The camera cradle of a drone's gimbal tilts between a motor on one side and a plain bearing support on the other. We need the pin for the support side, 30 a year.

Measure along the tilt axis from the bearing's inner face, positive outward. The bearing is 8 × 16 × 5; only its inner ring, up to 10.6 across, may be touched. It sits in a fork arm that continues inward to −6 with a 13.5 hole. The cradle's bore is 15 in diameter, from −16 to −36, and an M4 set screw presses on the pin at −27. Outside, a cap leaves 3.6 beyond the bearing, within radius 6.6.

The pin turns with the cradle and carries 55 N across its axis. The bearing must stay on it without play, and must come off for service.

The pin steps down through three diameters, all on one axis, so it is turned from bar.

The body is 14.96, a close sliding fit in the cradle, and enters its bore by 17 mm. It stops at −7, 1 mm short of the fork arm. From there a neck of 10.4 passes through the 13.5 hole and shoulders on the inner ring alone.

The bearing's seat is 8 in diameter and 4.8 long, a little less than the bearing's 5. A washer under an M4 screw in the pin's end therefore clamps the ring and not the pin. A low screw head fits under the cap.

Stress is tiny: 55 N at 9.5 mm is about 5 MPa in the neck. So the body is bored 10 for 20 mm to save weight, leaving 2.5 of wall under the set screw. I use 7075-T6, anodised, because that screw bears on a small spot.

The part in OpenSCAD (millimetres):

```openscad
// Idler pin. From the inner face of its bearing.

$fn = 96;

GIMBAL_BORE = 15;
FORK_HALF = 153;
COLUMN_Y = 110;
IDLER_SEAT = 7;

// Revolves (radius, z) corners about z.
module turned(profile) {
    rotate_extrude() polygon(profile);
}

IDLER_HOLLOW = [10, 20];

start = COLUMN_Y + 3 - FORK_HALF + IDLER_SEAT;
r = GIMBAL_BORE / 2 - 0.02;
bore = IDLER_HOLLOW[0];
deep = IDLER_HOLLOW[1];

turned([
    [0, start + deep], [bore / 2, start + deep], [bore / 2, start],
    [r - 0.5, start], [r, start + 0.5], [r, -7], [5.2, -7], [5.2, 0],
    [4, 0], [4, 4.5], [3.7, 4.8], [2, 4.8], [2, -5], [1.65, -5], [1.65, -7], [0, -7]
]);
```
